Design the cover round a play excavator's tower, just ahead of the rider: smooth, weatherproof, 40 a year.

x runs rearward from the slew axis, z up from the ground.

- Deck top: z 260. Side rails: outer faces at y ±108, M6 threads at z 277, x -410, -164 and 86.
- Frame inside: y ±67, x -437 to 95, up to z 825.
- Seat cover: starts at x 106.
- Boom drum: 140 across, 116 wide, axis x -243, z 793; the boom swings out ahead.
- Drum guards: a steel panel on the frame, 116 wide, fills the drum's slot below the drum, from z 612 to 731. A rubber lip clips over the slot's rear edge and shuts the nip there.
- Cylinder lugs and two hoses: through the nose, within y ±22, up to z 350.
- Valve: x 2 to 66, y ±70; levers upward.
- Right side: the boom's pin and keeper go in round x -232, z 793, within a 60 mm circle. Doors of 260 x 260 at x -160, z 445 and 210 x 132 at x -67, z 696 need 20 mm of lap.

Sun heats it by 25 K.

At 40 a year a large hollow skin suits rotomoulding. UV-stabilised HDPE needs no paint and takes knocks. The wall is 5 mm and the edges have a radius of 10 along the sides and 15 across the body, which the powder fills evenly.

The body is moulded closed, 12 mm past its bottom edge, then routed open; a closed body keeps its shape as it cools. It is 226 mm wide, so its inside meets the rails, and leans in by 3.6° above z 620.

- Drum slot: 124 wide, 4 mm clear each side.
- Nose notch: 54 wide, up to z 385.
- Valve hatch: 152 wide, 6 mm clear each side.
- Pin hole: 68 mm.
- Doorways: 220 x 220 and 170 x 92, with 9 mm holes for rivet nuts.

Between the end screws, 496 mm apart, 25 K adds about 1.9 mm. The six screw holes are 11 mm, round 9 mm steel sleeves, so each end can move 1 mm.

The part in FreeCAD (millimetres):

```python
"""Tower cover."""

import math
import FreeCAD as App
import Part
from FreeCAD import Vector

FLOOR_Z = 260  # top of the upper deck
BODY_Y, WALL, EDGE_R = 113, 5, 10
TRIM = 12  # moulded on past the bottom edge, and 4 more past the rear one, then routed off
NOSE_X = -450
SEAM_X = 104
SADDLE_Z = 620
TOWER_Z = 871
TOWER_LEAN = 3.6
TOWER_LINE = [(NOSE_X, 355), (-288, SADDLE_Z), (-282, 822), (-236, TOWER_Z), (-143, TOWER_Z), (-18, 782), (42, 774), (SEAM_X, SADDLE_Z + 7)]
CREASE_R, CUTTER_R = 100, 10.5
SLOT_Y, SLOT_Z, SLOT_DEPTH_X, SLOT_X, SLOT_FLOOR_Z = 62, 608, -258, -196, 820  # for the boom's drum; a finger has 25 behind the raised boom
NOTCH_Y, NOTCH_Z, NOTCH_X = 27, 385, -412  # for the foot lugs and two hoses
HATCH_X, HATCH_Y, HATCH_Z = (-8, 68), 76, 694  # for the valve
ACCESS_D, ACCESS_X = 68, -232  # to the boom pin, on the right side
DOOR_AT, DOOR_SIZE = (-160, 445), (260, 260)  # to the switch box and hoses, on the right side
PANEL_AT, PANEL_SIZE = (-67, 696), (210, 132)  # to the valve's fittings and adjuster; it carries the switches
DOOR_LAP = 20  # over the edge of a doorway; the screws stand in the middle of it
RIVET_HOLE = 9
COVER_HOLE = 11
SKIRT_SCREW_X, SKIRT_SCREW_Z = (-410, -164, 86, 147), 277
BOOM_FOOT = (-243, 793)

XY = App.Placement()
XZ = App.Placement(Vector(0, 0, 0), App.Rotation(Vector(1, 0, 0), 90))
YZ = App.Placement(Vector(0, 0, 0), App.Rotation(Vector(1, 1, 1), 120))


def tan(angle):
    return math.tan(math.radians(angle))


def at_x(a, b, x):
    return x, a[1] + (b[1] - a[1]) * (x - a[0]) / (b[0] - a[0])


def outline(corners):
    """A face in XY; a corner's third number is its radius."""
    points = [Vector(c[0], c[1], 0) for c in corners]
    bends = []
    for i, corner in enumerate(corners):
        point = points[i]
        if len(corner) < 3:
            bends.append((point, None, point))
            continue
        radius = corner[2]
        back = (points[i - 1] - point).normalize()
        ahead = (points[(i + 1) % len(points)] - point).normalize()
        half_angle = back.getAngle(ahead) / 2
        inward = (back + ahead).normalize()
        length = radius / math.tan(half_angle)
        middle = point + inward * (radius / math.sin(half_angle) - radius)
        bends.append((point + back * length, middle, point + ahead * length))
    edges = []
    for i, (start, middle, end) in enumerate(bends):
        if middle is not None:
            edges.append(Part.Arc(start, middle, end).toShape())
        edges.append(Part.LineSegment(end, bends[(i + 1) % len(bends)][0]).toShape())
    return Part.Face(Part.Wire(edges))


def prism(corners, place, low, high):
    """The outline on a plane, extruded from low to high along its normal."""
    face = outline(corners)
    face.translate(Vector(0, 0, low))
    return face.extrude(Vector(0, 0, high - low)).transformed(place.toMatrix())


def rounded_rectangle(x1, x2, y1, y2):
    return [(x1, y1, CUTTER_R), (x2, y1, CUTTER_R), (x2, y2, CUTTER_R), (x1, y2, CUTTER_R)]


def cross_hole(place, diameter, length):
    """A cylinder centred on a place, along its normal."""
    hole = Part.makeCylinder(diameter / 2, length, Vector(0, 0, -length / 2))
    return hole.transformed(place.toMatrix())


def door_screws(size):
    return [App.Placement(Vector(x * (size[0] - DOOR_LAP) / 2, y * (size[1] - DOOR_LAP) / 2, 0), App.Rotation()) for x in (-1, 1) for y in (-1, 1)]


def doorway(size):
    return size[0] - 2 * DOOR_LAP, size[1] - 2 * DOOR_LAP


def leaning_side(x, z, y_at, z_at, lean):
    """The plane of a right-hand wall that leans in from (y_at, z_at)."""
    return App.Placement(Vector(x, y_at - (z - z_at) * tan(lean), z), App.Rotation(Vector(1, 0, 0), lean - 90))


MOULD_Z = FLOOR_Z - TRIM
ACCESS = leaning_side(ACCESS_X, BOOM_FOOT[1], BODY_Y, SADDLE_Z, TOWER_LEAN)
DOOR = App.Placement(Vector(DOOR_AT[0], BODY_Y, DOOR_AT[1]), App.Rotation(Vector(1, 0, 0), -90))
PANEL = leaning_side(*PANEL_AT, BODY_Y, SADDLE_Z, TOWER_LEAN)
TOWER_DOORS = [(DOOR, DOOR_SIZE), (PANEL, PANEL_SIZE)]
DOOR_SCREWS = [place * screw for place, size in TOWER_DOORS for screw in door_screws(size)]


def tower_body():
    """The tower as it leaves the mould."""
    rear = at_x(*TOWER_LINE[-2:], SEAM_X + TRIM + 4)
    side = [(NOSE_X, MOULD_Z), *[(*corner, 1.5 * EDGE_R) for corner in (*TOWER_LINE[:-1], rear)], (rear[0], MOULD_Z)]
    half = [(BODY_Y, MOULD_Z - 1), (BODY_Y, SADDLE_Z, CREASE_R), (BODY_Y - (TOWER_Z + 1 - SADDLE_Z) * tan(TOWER_LEAN), TOWER_Z + 1)]
    body = prism(side, XZ, -BODY_Y - 10, BODY_Y + 10)
    front = half + [(-c[0], *c[1:]) for c in half[::-1]]
    body = body.common(prism(front, YZ, NOSE_X - 10, 10 - NOSE_X)).removeSplitter()  # it narrows above the crease
    # the rims of both side walls, without the bottom edges and the smooth lines along the crease
    rims = [
        e for e in body.Edges
        if e.BoundBox.YLength < BODY_Y and (e.BoundBox.ZLength > 0.1 or e.BoundBox.ZMin > SADDLE_Z + 10)
    ]
    return body.makeFillet(EDGE_R, rims)


body = tower_body()
cover = body.cut(body.makeOffsetShape(-WALL, 1e-4, inter=True))
cover = cover.common(Part.makeBox(SEAM_X - NOSE_X + 10, 2 * BODY_Y + 20, TOWER_Z - FLOOR_Z + 10, Vector(NOSE_X - 10, -BODY_Y - 10, FLOOR_Z)))

cutters = []
for floor, y, z, high in ((SLOT_DEPTH_X, SLOT_Y, SLOT_Z, 300), (NOTCH_X, NOTCH_Y, NOTCH_Z - 150, 150)):
    cutters.append(prism(rounded_rectangle(-y, y, z, z + high), YZ, floor - 80, floor))
for floor, y, (front, back) in ((SLOT_FLOOR_Z, SLOT_Y, (SLOT_X - 100, SLOT_X)), (HATCH_Z, HATCH_Y, HATCH_X)):
    cutters.append(prism(rounded_rectangle(front, back, -y, y), XY, floor, floor + 120))
cutters.append(cross_hole(ACCESS, ACCESS_D, 4 * WALL))
for place, size in TOWER_DOORS:
    width, height = doorway(size)
    cutters.append(prism(rounded_rectangle(-width / 2, width / 2, -height / 2, height / 2), place, -2 * WALL, 2 * WALL))
for place in DOOR_SCREWS:
    cutters.append(cross_hole(place, RIVET_HOLE, 4 * WALL))
for x in SKIRT_SCREW_X:
    if x < SEAM_X:
        cutters.append(Part.makeCylinder(COVER_HOLE / 2, 3 * BODY_Y, Vector(x, -1.5 * BODY_Y, SKIRT_SCREW_Z), Vector(0, 1, 0)))
for cutter in cutters:
    cover = cover.cut(cutter)

result = cover.removeSplitter()
Part.show(result)
```
